- Two of these stand in each wheel suspension and hold its bottom plate firmly under its top plate.
- Datum: middle of the unit, on the bottom plate's upper face; z up.
- Top plate: underside at z = 205, reaching to x = ±288. This part is joined to it for good.
- Bottom plate: comes off for service. It has 13.5 mm holes at x = ±252, y = −50, 0 and 50.
- A carriage slides up and down between the two; its edges stand at x = ±235.
- Load: 8.5 kN sideways at the lower end of each, along x or y, when a wheel skids.
- Floor dust and oil. 80 a year.

Held at the top and pushed at the bottom, each wall is a short cantilever: 8.5 kN x 0.205 m = 1.7 kNm. The bad direction is across its thickness. A flat bar of 150 x 25 mm then sees 111 MPa, and only 19 MPa along its width. S355 carries that easily.

At 25 mm thick and centred on x = 252, its inner face clears the carriage by 4.5 mm. The thickness also leaves 6.5 mm of steel on each side of the M12 threads.

The bar is sawn a little long and faced to 205 mm, because this length sets the two plates parallel. Three M12 threads, 22 mm deep, take the bottom plate. The top end is welded. A jig holds the wall by its threads meanwhile, so the holes still meet the plate afterwards.

The part in build123d (millimetres):

```python
"""Cage wall. The origin is the middle of its lower end, which stands at x = 252 or -252 in the unit; z is up."""

from build123d import *

DECK_Z = 665
DECK_T = 10
FRAME_TOP = DECK_Z - DECK_T
PAD_T = 25
BEARER = 100
PLATE_T = 20
BOTTOM_T = 12
TOP_PLATE_Z = FRAME_TOP - BEARER - PAD_T - PLATE_T
BOTTOM_Z = 293
ROD_Z = BOTTOM_Z + BOTTOM_T
CAGE_H = TOP_PLATE_Z - ROD_Z
CAGE_W = 150
CAGE_T = 25
CAGE_SCREW_YS = (-50, 0, 50)
PITCH = {3: 0.5, 4: 0.7, 5: 0.8, 6: 1, 8: 1.25, 10: 1.5, 12: 1.75, 16: 2}  # metric coarse
UP = (0, 0, 1)
DOWN = (0, 0, -1)
CUT = Mode.SUBTRACT
ON_BASE = (Align.CENTER, Align.CENTER, Align.MIN)


def facing(normal, points):
    """Places whose z looks along the normal."""
    return [Plane(origin=p, z_dir=normal).location for p in points]


def level(z, points, normal=UP):
    return facing(normal, [(x, y, z) for x, y in points])


def holes(d, depth, places):
    with Locations(*places):
        Cylinder(d / 2, depth, align=(Align.CENTER, Align.CENTER, Align.MAX), mode=CUT)


def drilled_depth(d, depth):
    return depth + 3 * PITCH[d]


def tapped(d, depth, places):
    """Blind threads, with the tap drill's hole beyond them."""
    holes(d, depth, places)
    holes(round(d - PITCH[d], 1), drilled_depth(d, depth), places)


with BuildPart() as wall:
    Box(CAGE_T, CAGE_W, CAGE_H, align=ON_BASE)
    tapped(12, 22, level(0, [(0, y) for y in CAGE_SCREW_YS], DOWN))

result = wall.part
```
